An oil drum sits beyond the end of a transformer tank, on two arms welded to the tank's 8 mm end wall. Please design the arm.

Datum: the wall's outer face, at the underside of the shelf plate that the arm carries. That plate is 12 mm thick and runs from 165 to 685 mm out. Its bolts have nuts underneath, 45 mm to one side of the arm's middle. Between wall and shelf, the tank's rim bolts end 2 mm above datum height.

The drum's load acts 425 mm from the wall. With a full drum and a road jolt of 0.5 g, one arm takes 9 kN downward and 2 kN sideways. Below the datum the wall is free for at least 500 mm. Outdoors, painted. 240 a year.

The sideways jolt decides the thickness. It bends the arm about its weak axis: 2 kN × 425 mm = 0.85 kN·m. At the root, 385 mm deep and 15 mm thick, that gives 59 MPa. An 8 mm plate would see 207 MPa, close to yield in S235 once the downward load is added.

Downward the arm is strong: 3.8 kN·m gives 10 MPa. The deep root is there for the wall, because it spreads the pull and push over 385 mm of thin plate.

The lower edge rises to leave 230 mm at the tip, where less is needed. The arm stops at 585 mm, 160 mm past the load. Its top edge is straight, under the rim bolts' ends, and carries the shelf. A single plasma-cut plate does all this, with its lower edge and its tip broken by 0.5 mm. The top edge is free too over the 165 mm between wall and shelf, and paint would wear thin on a sharp edge there. So both its corners are broken by 0.5 mm over that length as well, before the arm is welded on.

The part in CadQuery (millimetres):

```python
"""Conservator arm."""

import cadquery as cq

SLIP = 0.05  # the chamfer leaves out edges whose middle lies this near the wall or the top edge's line
EDGE_BREAK = 0.5  # at 45 degrees on the free edges of plates and flanges, for hands, cables and paint
ARM_L, ARM_ROOT, ARM_TIP, ARM_T = 585, 385, 230, 15
TOP_FREE = 165  # the top edge is free this far, from the wall to the shelf

corners = [(0, 0), (0, -ARM_ROOT), (ARM_L, -ARM_TIP), (ARM_L, 0)]
thickness = ARM_T

# a chamfer would run on under the shelf, so this wedge breaks the top edge's corner where it is free
wedge = (
    cq.Workplane("YZ")
    .polyline([(0, thickness / 2), (-EDGE_BREAK, thickness / 2), (0, thickness / 2 - EDGE_BREAK)])
    .close()
    .extrude(TOP_FREE)
)

result = (
    cq.Workplane("XY")
    .polyline(corners)
    .close()
    .extrude(thickness / 2, both=True)
    .faces("|Z")
    .edges()
    .filter(lambda edge: edge.Center().x > SLIP and edge.Center().y < -SLIP)
    .chamfer(EDGE_BREAK)
    .cut(wedge)
    .cut(wedge.mirror("XY"))
)
```
